Please design the lower shell for a drone's satellite receiver, which sits on top of a mast.

All heights are from the mast's top end, on its axis.
- Mast: 6 mm tube with a 4 mm bore for the receiver's lead. A 2 mm dowel hole lies in its rear side, 5 mm below the end.
- Receiver: a round board, 46 mm across and 1.6 mm thick, underside 8 mm up. It has three screw holes on a 39 mm circle, at left, right and rear.
- Cap: 56 mm across, seating 14.5 mm up, with a lip 52.6 mm across that reaches 2.5 mm down. Its bosses press on the board and take 2.2 x 9.5 mm thread-forming screws from below.

The receiver's compass must not turn on the mast. The shell has to pass radio, shed rain and come apart for service. Nothing else is near. The yearly need is 150.

Radio rules out metal, and 150 a year doesn't pay for a mould, so the shell is laser-sintered PA12.

It is a shallow dish, 56 mm across to match the cap, with a 1.5 mm wall and floor and rounded edges outside. Inside it measures 53 mm, which leaves room round the board and 0.2 mm all round for the cap's lip.

A stem reaches down round the mast and is bonded over 11 mm. Above the mast's end the bore narrows to 4 mm, so the tube stops there and the lead still passes. The stem's wall is only 0.9 mm at its tip, so it carries a small boss where the dowel goes in. That dowel fixes the heading.

Three posts hold the board 4 mm above the shell's underside. The screws pass up through them, with their heads sunk 2 mm, and one set clamps base, board and cap.

The cap's lip stands inside the wall, so water that creeps through a dry joint would run into the dish and down the open 4 mm bore into the mast. The rim therefore gets a 1 mm bead of neutral-cure silicone along its outer edge, all the way round, before the cap is screwed on. A knife parts it for service, and a fresh bead goes on before the cap is closed again.

CAD program (CadQuery, mm):

```python
"""Puck base: the receiver's lower shell. z = 0 is the dish's underside, 4 mm above the mast's top end; +y is the rear."""

import math
import cadquery as cq

CLEAR = {2: 2.4, 2.2: 2.6, 2.5: 2.9, 3: 3.4}
PRINT_PLAY = 0.4
DOWEL_D = 2
DOWEL_PRINTED = DOWEL_D + PRINT_PLAY / 2
TUBE_WALL = 1
MAST_D = 6
MAST_DOWEL_IN = 5
RECEIVER_Z, RECEIVER_PCD, PUCK_SCREW_SEAT = 4, 39, 2
PUCK_D, PUCK_H, PUCK_CAP_H, PUCK_STEM, PUCK_GRIP, PUCK_WALL = 56, 15, 4.5, 15, 11, 1.5


def ring(pcd, count, start=0):
    return [(pcd / 2 * math.cos(a), pcd / 2 * math.sin(a)) for a in (math.radians(start + 360 * k / count) for k in range(count))]


RECEIVER_HOLES = ring(RECEIVER_PCD, 4)[:3]


def outline(points):
    """A sketch of a closed outline; a third number rounds that corner."""
    corners = [p[:2] for p in points]
    sketch = cq.Sketch().polygon(corners + corners[:1])
    for x, y, radius in (p for p in points if len(p) == 3):
        sketch = sketch.reset().vertices(cq.selectors.NearestToPointSelector((x, y, 0))).fillet(radius)
    return sketch.reset()


PUCK_PIN = (0, MAST_D, PUCK_GRIP - PUCK_STEM - MAST_DOWEL_IN)

r, top, seat, way = PUCK_D / 2, PUCK_H - PUCK_CAP_H, (MAST_D + PRINT_PLAY) / 2, MAST_D / 2 - TUBE_WALL
profile = outline([(seat, -PUCK_STEM), (seat + 0.9, -PUCK_STEM), (seat + 1.1, 0, 6), (r, 0, 5), (r, top), (r - PUCK_WALL, top), (r - PUCK_WALL, PUCK_WALL, 3.5),
                   (way, PUCK_WALL), (way, PUCK_GRIP - PUCK_STEM), (seat, PUCK_GRIP - PUCK_STEM)])  # the cap is sealed to the rim with silicone, which isn't drawn

pin = cq.Workplane("XZ", origin=PUCK_PIN)
receiver = cq.Workplane("XY").pushPoints(RECEIVER_HOLES)

result = (
    cq.Workplane("XZ")
    .placeSketch(profile)
    .revolve(360, (0, 0, 0), (0, 1, 0))
    .union(pin.circle(2.4).extrude(MAST_D - seat))
    .cut(pin.circle(DOWEL_PRINTED / 2).extrude(MAST_D))
    .union(receiver.circle(3.4).extrude(RECEIVER_Z))
    .cut(receiver.circle(CLEAR[2.2] / 2).extrude(RECEIVER_Z))
    .cut(receiver.circle(4.6 / 2).extrude(PUCK_SCREW_SEAT))
)
```
